Please design the bearers under the floor of a sample basket. The basket is a welded aluminium frame, carried under water and hoisted in air.

Take the basket's centre as datum, x across and y fore and aft. The two side sills are 45 mm deep, with inner faces at x = ±415. The floor is 12 mm plywood, 800 mm wide, and its top must lie flush with the sills' tops. That leaves 33 mm of height for a bearer above the sills' underside. Bearers lie at y = −440, 0 and 440. The floor is held down at x = ±330 on each, by M6 screws that reach 8 mm below it, and must come off for cleaning.

The basket holds 300 kg, and we allow three times its weight for shocks. The middle bearer then takes about 5 kN, spread along it. Three are needed a year.

A solid flat bar suits a bearer this shallow. It has no hollow to flood, and it takes a thread anywhere.

At 40 × 20 mm and 830 mm long it just fills the gap between the sills. Treated as resting freely on its ends, it bends with 5,000 × 830 / 8 = 519 N m. Over 2,667 mm³ that is 195 MPa, against 276 for 6061-T6. The peak is at mid-span, far from the end welds that soften the alloy. A 15 mm bar would see 346 MPa and bend for good.

The 20 mm thickness leaves 13 mm free above the sills' underside. On free ends the middle bar sags 5 × 5,000 × 830³ / (384 × 69,000 × 26,667) = 20 mm under the 5 kN, and 7 mm under a third of that, the load at rest. So the sills touch first when the basket is set down gently, but in a hard landing the middle bearer can touch the ground too.

Two 6 mm holes for M6 threads go right through at ±330 mm. The floor can be unscrewed from above, and the holes drain. The bar is sawn and drilled, and welds to the aluminium sills.

The part in FreeCAD (millimetres):

```python
"""Floor bearer. The origin is the middle of its own underside, 13 mm above the sills' underside; x runs across the basket."""

import FreeCAD as App
import Part
from FreeCAD import Vector

SIDES = {1: "port", -1: "starboard"}
BASKET_BOX = (45, 45, 3)
BASKET_W = 920
BASKET_IN = BASKET_W - 2 * BASKET_BOX[0]
BEARER_T = 20
FLOOR_SCREW_X = 330

length = BASKET_IN
width = 40
t = BEARER_T
d = 6
points = [(side * FLOOR_SCREW_X, 0) for side in SIDES]

bar = Part.makeBox(length, width, t, Vector(-length / 2, -width / 2, 0))
for x, y in points:
    bar = bar.cut(Part.makeCylinder(d / 2, t, Vector(x, y, 0)))

result = bar
Part.show(result)
```
